- Connects a small strain-wave gear to a robot's wrist, and brings in a second bearing so that the gear's own is spared the wrist's bending.
- Heights are from the gear's mounting face, on its axis.
- Gear output: Ø21 flange with its face at z = 35, a Ø6 spigot 2 mm high, and four M3 threads on Ø15.5.
- Added bearing: crossed-roller, 30 × 41 × 5, from z = 30.7 to 35.7, round that flange. Its inner ring turns with this part.
- The fixed case round it ends at z = 38.5.
- Wrist bracket: flat face at z = 39.5 with a Ø6 centring bore. Its four screws pass through to the gear.
- Loads: 3.3 Nm twist; bending 2.7 Nm held, 8 Nm peak.
- Clean indoor air. Make four a year.

The bearing surrounds the gear's flange, so the hub has to be a cap: a disc between gear and bracket with a skirt that reaches back over the flange. It is a turned shape. 7075-T6 gives the pressed bearing journal a harder surface than 6061 would.

The skirt is Ø30 outside and Ø22 inside. That leaves 4 mm of wall under the bearing and 0.5 mm of air round the flange. A Ø34 collar stops the inner ring.

The disc is 4.5 mm thick and puts the bracket 1 mm clear of the case's rim. A Ø6 socket centres it on the gear, and a matching spigot, 2 mm high, centres the bracket on the other side. Four plain holes let the bracket's screws clamp all three parts together. At 3.3 Nm they share 3.3 / 0.00775 = 426 N, so the hub needs no threads of its own.

The model, in FreeCAD:

```python
"""Forearm hub."""

import math
import FreeCAD as App
import Part
from FreeCAD import Vector

FOREARM_BEARING = (30, 41, 5)
UNIT_FACE = 35
UNIT_OUT_PCD = 15.5
UNIT_SPIGOT = 6
UNIT_FLANGE_D = 21
FOREARM_BEARING_Z = 30.7
FOREARM_HUB_T = 4.5
CLEAR = {2: 2.4, 2.5: 2.9, 3: 3.4, 4: 4.5, 5: 5.5, 6: 6.6, 8: 9}
LEAD_IN = 0.3


def polar(r, angle):
    return r * math.cos(math.radians(angle)), r * math.sin(math.radians(angle))


def circle_of(pcd, count, start=0.0):
    return [polar(pcd / 2, start + 360 * k / count) for k in range(count)]


def holes(points, d, z0, z1):
    return [Part.makeCylinder(d / 2, z1 - z0, Vector(x, y, z0)) for x, y in points]


def turned(profile):
    """Revolves corners (d, z), or (d, z, chamfer), about the Z axis."""
    corners = []
    for k, (d, z, *chamfer_size) in enumerate(profile):
        here = Vector(d / 2, 0, z)
        if chamfer_size:
            for n in (profile[k - 1], profile[(k + 1) % len(profile)]):
                way = Vector(n[0] / 2, 0, n[1]) - here
                way.normalize()
                corners.append(here + way * chamfer_size[0])
        else:
            corners.append(here)
    face = Part.Face(Part.makePolygon(corners + [corners[0]]))
    return face.revolve(Vector(0, 0, 0), Vector(0, 0, 1), 360)


UNIT_OUTPUT = circle_of(UNIT_OUT_PCD, 4, 45)

(bore, _, wide), z0, face = FOREARM_BEARING, FOREARM_BEARING_Z, UNIT_FACE + FOREARM_HUB_T
part = turned([(0, UNIT_FACE + 2.5), (UNIT_SPIGOT, UNIT_FACE + 2.5), (UNIT_SPIGOT, UNIT_FACE, LEAD_IN), (UNIT_FLANGE_D + 1, UNIT_FACE), (UNIT_FLANGE_D + 1, z0), (bore, z0, 0.5), (bore, z0 + wide),
               (bore + 4, z0 + wide), (bore + 4, face, 0.5), (UNIT_SPIGOT - 0.02, face), (UNIT_SPIGOT - 0.02, face + 2, LEAD_IN), (0, face + 2)])
part = part.cut(holes(UNIT_OUTPUT, CLEAR[3], UNIT_FACE, face))

result = part
Part.show(result)
```
